A hard housing with three sprung contacts is open at the back, and this piece must close it against plastic melt at 10 MPa, let three 2.4 mm cores through and stop each contact against 20 N of push. Its datum is the centre of the connector's face with earth up: the housing ends at 21.4 mm deep, the cores pass 7 mm to each side at 1.6 mm up and on the middle at 1.6 mm down, and the contacts' boxes end at 16.4 mm in pairs of 0.5 mm walls, 2.5 mm apart, centred on those same three lines and reaching 4.1 mm down at the sides and 4.1 mm up in the middle. Round the boxes' ends the housing's pockets are 4.4 mm wide and reach 4.3 mm down at the sides and 4.3 mm up in the middle, but they narrow round the boxes' floors and so hold the boxes within 0.1 mm of centre; at the back they open no further than 9.3 mm to each side and 4.7 mm above and below the centre. The housing offers 1.2 mm wide catches, 6 mm to each side on top and in the middle below, whose front edges are at 14.4 mm and whose tops lie 4.4 mm above or below the centre, 0.5 mm proud of the housing; each pin's way, 2.5 x 5 mm and centred 2 mm down at the sides and 2 mm up in the middle, stays clear to 17 mm, hands fit the piece, and the yearly need is 200,000.

Operators fit it by hand, so it snaps on without a tool. It is moulded in flame-retardant PBT with 30% glass, which stays stiff against the melt.

- **Plate:** 21.2 x 11.4 x 1.6 mm, covering the pockets. Its holes taper from 3.1 mm at the rear to 2.5 mm, so the cores thread easily and fit closely at the front.
- **Posts:** three, each 4.3 x 1.4 mm, reach to 16.5 mm, 0.1 mm behind the contacts. A notch 2.5 mm wide and 0.5 mm deep keeps the pin's way clear. The two prongs left press on the contact's walls: 20 / (2 x 0.4 x 1.3) = 19 MPa with the contact 0.1 mm off centre.
- **Loops:** three, 3.4 mm wide and 1 mm thick, ride over the catches on ramps. Lifting 0.4 mm strains them by about 1%.
- **Tooling:** notches in the plate's rim let the rear steel form the loops' windows, so the tool simply opens and shuts.

The part in CadQuery (millimetres):

```python
"""Contact holder. Threaded on the cores before they are crimped.
Its three loops snap on the housing, its plate shuts the pockets, and its posts take the push on the contacts."""

import math
import cadquery as cq

CORE_DRAFT = 0.5
POLE_PITCH, EARTH_OFFSET = 14, 4
POLE_Y, POLE_Z = POLE_PITCH / 2, EARTH_OFFSET / 2
PLUG_POLES = {"live": (POLE_Y, -POLE_Z), "neutral": (-POLE_Y, -POLE_Z), "earth": (0, POLE_Z)}
CONNECTOR_POLES = {pole: (-y, z) for pole, (y, z) in PLUG_POLES.items()}
ENTRY_W, ENTRY_H, FREE_DEPTH = 2.5, 5, 17  # the C13 slots behind their mouths, clear for an inlet's pins to this depth
CORE_D = 2.4
WIRE_T = 0.46
BOX_END = 16.4
FLOOR_Z = -3.8
BARREL_Z = FLOOR_Z + WIRE_T / 2
PLAY = 0.1
HOLDER_X, HOLDER_T, HOLDER_W, HOLDER_H, HOLE_TAPER = 21.4, 1.6, 21.2, 11.4, 10
HOLDER_END, POST_W, POST_T, POST_Z = HOLDER_X + HOLDER_T, 4.3, 1.4, 1.5
LOOP_Y, LOOP_Z, LOOP_W, LOOP_T, LOOP_X, WINDOW_W = 6, 3.95, 3.4, 1, 12.5, 1.6
CATCH_X = 14.4
RAMP_L = 1.2
RAMP_H = 0.55
LATCHES = [(LOOP_Y, LOOP_Z), (-LOOP_Y, LOOP_Z), (0, -LOOP_Z)]
LATCH_SEATS = [cq.Location((0, y, z), (1, 0, 0), 180 * (z < 0)) for y, z in LATCHES]
CRIMPS = {pole: (y, z + math.copysign(BARREL_Z, -z)) for pole, (y, z) in CONNECTOR_POLES.items()}  # barrels inward


def across(x, y=0, z=0):
    return cq.Workplane("YZ", origin=(x, y, z))


def window():
    """The opening of a loop, which runs on as a notch in the plate's rim."""
    return (
        across(HOLDER_END, 0, -PLAY)
        .rect(WINDOW_W, 2 * WINDOW_W, centered=(True, False))
        .extrude(CATCH_X - PLAY - HOLDER_END, taper=CORE_DRAFT)
    )


def loop():
    """Two legs and a crossbar, whose ramp lifts it by 0.4 over the catch; that strains the legs by 1%."""
    ramp = (
        cq.Workplane("XZ")
        .polyline([(LOOP_X, 0), (LOOP_X + RAMP_L, 0), (LOOP_X, RAMP_H)])
        .close()
        .extrude(LOOP_W, both=True)
    )
    return (
        across(HOLDER_X)
        .rect(LOOP_W, LOOP_T, centered=(True, False))
        .extrude(LOOP_X - HOLDER_X, taper=CORE_DRAFT)
        .cut(window())
        .cut(ramp)
    )


def core_holes():
    return (
        across(HOLDER_X)
        .pushPoints(list(CRIMPS.values()))
        .circle((CORE_D + PLAY) / 2)
        .extrude(HOLDER_T, taper=-HOLE_TAPER)
    )


def holder_plate():
    plate = (
        cq.Workplane(origin=(HOLDER_X, 0, 0))
        .box(HOLDER_T, HOLDER_W, HOLDER_H, centered=(False, True, True))
        .edges("|X")
        .fillet(0.6)
    )
    for seat in LATCH_SEATS:
        plate = plate.cut(cq.Workplane(obj=window().val().moved(seat)))
    return plate


def posts():
    profiles = (
        cq.Sketch()
        .push([(y, math.copysign(POLE_Z + POST_Z, z)) for y, z in CONNECTOR_POLES.values()])
        .rect(POST_W, POST_T)
        .reset()
        .vertices()
        .fillet(0.3)
        .reset()
    )
    return across(HOLDER_X).placeSketch(profiles).extrude(BOX_END + PLAY - HOLDER_X, taper=CORE_DRAFT)


# each post is forked round the pin's way
pin_ways = across(0).pushPoints(list(CONNECTOR_POLES.values())).rect(ENTRY_W, ENTRY_H).extrude(FREE_DEPTH)

result = holder_plate().cut(core_holes()).union(posts()).cut(pin_ways)
for seat in LATCH_SEATS:
    result = result.union(cq.Workplane(obj=loop().val().moved(seat)))
```
